- Spreads up to 4 W from a row of power switches, through an insulating pad, to the air under a battery's circuit board.
- Datum: board's underside, midway between its two rear screws.
- Those 2.9 mm screws stand 29 mm either side and enter plastic seats 2.0 mm below the board. The pad takes 0.5 mm of that.
- The board is 66 mm wide and 124 mm long.
- Live solder tags stand 35.25 mm either side.
- An insulating sheet over the cells lies 4.65 mm below the board; wires 1.1 mm thick run on it, in up to two layers.
- One in each pack; 20,000 packs a year.

The spreader doubles as the packing under the board's rear screws, so its thickness follows from the seats: 2.0 less the 0.5 mm pad gives 1.5 mm. It leaves 2.65 mm above the cell sheet, enough for two layers of wire.

Aluminium 5052 sheet conducts well and blanks cleanly. One press tool pierces the two 3.2 mm holes and cuts the outline. Tumbling then takes off the burrs, which could otherwise pierce the pad.

At 66 mm long it matches the board's width and stays 2.25 mm from the live tags. It is 19 mm wide with 2 mm corners.

The plate cannot shed the 4 W by itself. Its lower face of 66 x 19 mm gives still air about 10 W/m²K, or 0.0125 W/K: that is 0.5 W at 40 K above the air, and 4 W would take 320 K. Most of the heat must therefore leave through the board, whose designer is asked for two inner layers of 70 µm copper across its 66 x 124 mm, joined to the switches by vias. They must stay 1 mm clear of the screw holes, as the screws touch the spreader, and of every hole on another net. The outer faces stay free for the circuit. Both faces together give the air 0.16 W/K; copper this thin brings about 70% of that into use, or 0.115 W/K, so 4 W is shed at about 35 K above the air.

The part in CadQuery (millimetres):

```python
"""Heat spreader. Its lower face is at z = 0, the board's underside at z = 2.0."""

import cadquery as cq

CORNER = 2
CLEAR = 3.2
PITCH = 23
BMS_HOLES = [(s * 29, t * 1.5 * PITCH) for s in (1, -1) for t in (1, -1)]
SPREADER = (66, 19)
SPREADER_T = 1.5
SPREADER_HOLES = [(x, 0) for x, _ in BMS_HOLES[::2]]  # the board's aft screws clamp spreader and pad under it

result = (
    cq.Workplane("XY")
    .box(*SPREADER, SPREADER_T, centered=(True, True, False))
    .edges("|Z")
    .fillet(CORNER)
    .faces(">Z")
    .workplane(origin=(0, 0, 0))
    .pushPoints(SPREADER_HOLES)
    .hole(CLEAR)
)
```
